A servo motor sticks out of the back of the robot's tilting head, and its brake and resolver need protection from dust and coolant mist. Design the cap for it.

Take the head's rear face as datum. The motor is 60 mm square, centred, and stands 50 mm proud. The opening round it is 80 mm square. Four M4 threads lie at ±41 mm in both directions, and a gasket keeps the cap 1 mm off the face.

The head swings about an axis 48 mm in front of that face, inside a fork 108 mm wide whose back wall is 120 mm from the axis. The cap must never touch it. There is no load beyond its own weight and the gasket's push. The motor runs warm. Quantity: 1,500 a year.

Nothing pulls on this cap, so a light moulding in flame-retardant PC-ABS will do, with 3 mm walls throughout so that it cools evenly.

It is a square cup on a 96 mm flange, which leaves 6 mm to the fork on each side. The cup is 57 mm high. With the gasket its floor stands 55 mm off the face, 5 mm behind the motor. Its far edge is rounded by 8 mm. In the swing it reaches about 111 mm from the axis, so 9 mm remain to the back wall.

The cup's upright corners have a radius of 16 mm. Its sides are 80 mm apart, and a sharp corner would stand where the M4 heads go; rounded, it leaves each head about 4.5 mm. The sides lean in by 1.5°, so the part draws straight off its core.

CAD program (build123d, mm):

```python
"""Motor cap. Closes the tilting head over the brake and resolver of its motor.

z = 0 is the flange's underside, which lies 1 mm behind the head's rear face; z points away from the head.
"""

import math
from collections import namedtuple
from build123d import *

Bolts = namedtuple("Bolts", "m length grip at standard fine", defaults=["ISO4762", 0])  # grip: what lies between head and thread; fine: the pitch, if not coarse


def both_sides(*places):
    return tuple((x, side * y) for side in (1, -1) for x, y in places[::side])


CLEARANCE = {3: 3.4, 4: 4.5, 5: 5.5, 6: 6.6, 8: 9, 10: 11, 12: 13.5, 16: 17.5}  # ISO 273, medium
COUNTERBORE = {3: 6, 4: 8, 5: 10, 6: 11, 8: 15, 12: 22, 16: 28}
DRAFT = 1.5
MIDDLE = ((0, 0),)
FOAM_GAP = 1
MOTOR_CAP, MOTOR_CAP_CUP, MOTOR_CAP_WALL = (96, 96, 6), (80, 57), 3
MOTOR_CAP_BOLTS = Bolts(4, 12, MOTOR_CAP_WALL + FOAM_GAP, both_sides((-41, 41), (41, 41)))


def turned(profile, on=Plane.XY, mode=Mode.ADD):
    """Revolves corners (radius, height) about the normal of a plane."""
    with BuildSketch(Plane(on.origin, on.x_dir, -on.y_dir)) as half:
        Polygon(*profile, align=None)
    revolve(half.sketch, Axis(on.origin, on.z_dir), mode=mode)


def block(size, low, high, on=Plane.XY, at=MIDDLE, mode=Mode.ADD):
    """Extrudes a rectangle (width, height, corner radius) between two heights over a plane."""
    with BuildSketch(on.offset(low)) as outline:
        with Locations(*at):
            RectangleRounded(*size) if size[2] else Rectangle(*size[:2])
    extrude(outline.sketch, high - low, dir=on.z_dir, mode=mode)


def rounded_outline(corners, on):
    """A polygon of corners (x, y, radius)."""
    with BuildSketch(on) as outline:
        Polygon(*[c[:2] for c in corners], align=None)
        for x, y, radius in corners:
            if radius:
                fillet(outline.vertices().sort_by_distance((x, y, 0))[0], radius)
    return outline.sketch


def drafted(corners, *heights, on=Plane.XZ, edge=0):
    """A cast pad that tapers from its outline at the parting to each height, with rounded edges there."""
    with BuildPart() as pad:
        for height in heights:
            way = on.z_dir * math.copysign(1, height)
            face = rounded_outline(corners, on).face()
            extrude(face if face.normal_at().dot(way) > 0 else -face, abs(height), taper=DRAFT)
            if edge and abs(height) > edge:
                fillet(pad.faces().sort_by(Axis(on.origin, way))[-1].edges(), edge)
    return pad.part


def sink(profile, on, places):
    """Cuts the same turned hollow at each place."""
    with BuildPart() as hollow:
        turned(profile)
    add([hollow.part.moved(on.location * Pos(x, y)) for x, y in places], mode=Mode.SUBTRACT)


def clear(on, bolts, sunk=0):
    """Clearance holes under the plane of the heads, counterbored where metal stands above it."""
    r, big = CLEARANCE[bolts.m] / 2, COUNTERBORE.get(bolts.m, 0) / 2
    sink(([(0, sunk), (big, sunk), (big, 0)] if sunk else [(0, 0)]) + [(r, 0), (r, -bolts.grip), (0, -bolts.grip)], on, bolts.at)


def motor_cap_cup(wall=0):
    (side, height), corner = MOTOR_CAP_CUP, 16 - wall
    half = side / 2 - wall
    return drafted([(-half, -half, corner), (half, -half, corner), (half, half, corner), (-half, half, corner)], height - wall, on=Plane.XY, edge=8 - wall)


with BuildPart() as cap:
    block(MOTOR_CAP, 0, MOTOR_CAP_WALL)
    add(motor_cap_cup())
    add(motor_cap_cup(MOTOR_CAP_WALL), mode=Mode.SUBTRACT)
    clear(Plane.XY.offset(MOTOR_CAP_WALL), MOTOR_CAP_BOLTS)

result = cap.part
```
